In a battery box, two columns of cells stand between a shelf and a top plate, 442.3 apart. As the cells swell, each column pushes these apart with up to 4.7 kN. Design the upright wall that ties them together on each side of a column.

The cells are 149 wide and the walls' faces toward them 153 apart. Between the columns each wall has 23.5 of room. Depths count from the case's front: its back is at 168.5, and the cells' lids are at 53. M5 bolts come down through the plate 13.5 outside the wall's face, at 75 and 145. Locating pins stand on the shelf on the same line, at 62 and 110. The walls also pass the shelf's load, 1.85 kN in the hanging test, to the case's back. Two people carry the box, so weight counts. 12,000 a year, for left and right alike.

Each wall takes half a column's force, 2.35 kN, in tension. The bolts pull 12.25 mm beside the sheet's middle, which makes 29 N·m at the root of the top flange. There 107.5 x 2.5 mm has 112 mm³, so the stress can reach 257 MPa. S235 would yield, hence S355, 2.5 thick.

At 12,000 a year a compound die pays. It pierces and blanks the wall in one stroke, and three flanges are then folded. All point away from the cells, which leaves the bay smooth. They are 22 wide, which keeps those of the inner walls 3 apart. The rear one hands the shelf's load to the case's back.

Top and bottom flanges have the same holes. Turned over, one part serves both sides: the 6.4 holes hold M5 nuts above and plug welds below, and the 4 mm holes take the pins.

Three windows of 84 x 124 save 0.6 kg a wall.

The model, in FreeCAD:

```python
"""Bay wall. The face toward the cells lies on x = 0; all three flanges point away from them. A pair bears 6.5 kN of swelling without a set."""

import math
import FreeCAD as App
import Part
from FreeCAD import Vector

DEPTH = 170
SHEET = 1.5
BACK_Y = DEPTH - SHEET
M4 = 4
M5 = 5
M6 = 6
CLINCH = {M4: (5.4, 7.9, 2), M5: (6.4, 8.7, 2), M6: (8.7, 11, 4)}  # clinch nuts: hole, body, height
LIGHTENING_R, TIP_R = 8, 3  # corners of the openings that lighten the inner plates, and of flanges
CELL_T = 52
ROWS = 8
PAD_FITTED = 2.7
END_LINER = 1  # a sheet at each end of a column of cells; the upper one is also a shim, nominally this thick, picked to suit the column's measured height
PITCH = CELL_T + PAD_FITTED
STACK = ROWS * PITCH + PAD_FITTED + 2 * END_LINER
BAY_D = 115
WALL_T = 2.5
WALL_FLANGE = 22
RIB_Y = 110
WALL_WINDOW, WALL_WINDOW_PITCH, WALL_WINDOWS = (84, 124), 137, 3
WALL_NUT_X, WALL_NUT_Y = 13.5, (RIB_Y - 35, RIB_Y + 35)
PILOT_D, PILOT_Y = 4, (62, RIB_Y)  # pins through these holes place each wall for welding: on the shelf below, and in the jig above


def folded(normal, t, *path):
    """The profile of a folded sheet: the metal lies to the left of the path, and bends have t as inner radius."""
    ways = [(b - a).normalize() for a, b in zip(path, path[1:])]
    lefts = [normal.cross(w) for w in ways]
    edges = [Part.LineSegment(path[k], path[k] + lefts[k] * t).toShape() for k in (0, -1)]
    for face in (0, t):
        last = path[0] + lefts[0] * face
        for corner, a, b, na, nb in zip(path[1:], ways, ways[1:], lefts, lefts[1:]):
            turn = math.atan2(a.cross(b).dot(normal), a.dot(b))
            radius = 2 * t if turn > 0 else -t
            centre = corner - a * (radius * math.tan(turn / 2)) + na * radius
            bend = [centre - n * (radius - face) for n in (na, (na + nb).normalize(), nb)]
            edges.append(Part.LineSegment(last, bend[0]).toShape())
            edges.append(Part.Arc(*bend).toShape())
            last = bend[2]
        edges.append(Part.LineSegment(last, path[-1] + lefts[-1] * face).toShape())
    return Part.Face(Part.Wire(Part.sortEdges(edges)[0]))


def corners(sheet, t):
    """The edges that run through a sheet's thickness, at the corners of its outline."""
    return [e for e in sheet.Edges if math.isclose(e.Length, t, abs_tol=1e-4)]


end, relief = STACK / 2, 3 * WALL_T
fold_y = BACK_Y - relief
channel = folded(
    Vector(0, -1, 0),
    WALL_T,
    Vector(WALL_FLANGE, fold_y, end),
    Vector(0, fold_y, end),
    Vector(0, fold_y, -end),
    Vector(WALL_FLANGE, fold_y, -end),
).extrude(Vector(0, relief - BAY_D, 0))
back = folded(
    Vector(0, 0, 1),
    WALL_T,
    Vector(WALL_FLANGE, BACK_Y, relief - end),
    Vector(0, BACK_Y, relief - end),
    Vector(0, fold_y, relief - end),
).extrude(Vector(0, 0, 2 * (end - relief)))
wall = channel.fuse(back).removeSplitter()
wall = wall.makeFillet(TIP_R, [e for e in corners(wall, WALL_T) if abs(e.CenterOfMass.x - WALL_FLANGE) < 1e-4])

cuts = []
width, height = WALL_WINDOW
for k in range(WALL_WINDOWS):
    z = (k - (WALL_WINDOWS - 1) / 2) * WALL_WINDOW_PITCH
    window = Part.makeBox(WALL_T, width, height, Vector(0, BACK_Y - BAY_D / 2 - width / 2, z - height / 2))
    cuts.append(window.makeFillet(LIGHTENING_R, corners(window, WALL_T)))
for y in WALL_NUT_Y:
    cuts.append(Part.makeCylinder(CLINCH[M5][0] / 2, 2 * STACK, Vector(WALL_NUT_X, y, -STACK)))  # nuts above, plug welds below
for y in PILOT_Y:
    cuts.append(Part.makeCylinder(PILOT_D / 2, 2 * STACK, Vector(WALL_NUT_X, y, -STACK)))

result = wall.cut(cuts)
Part.show(result)
```
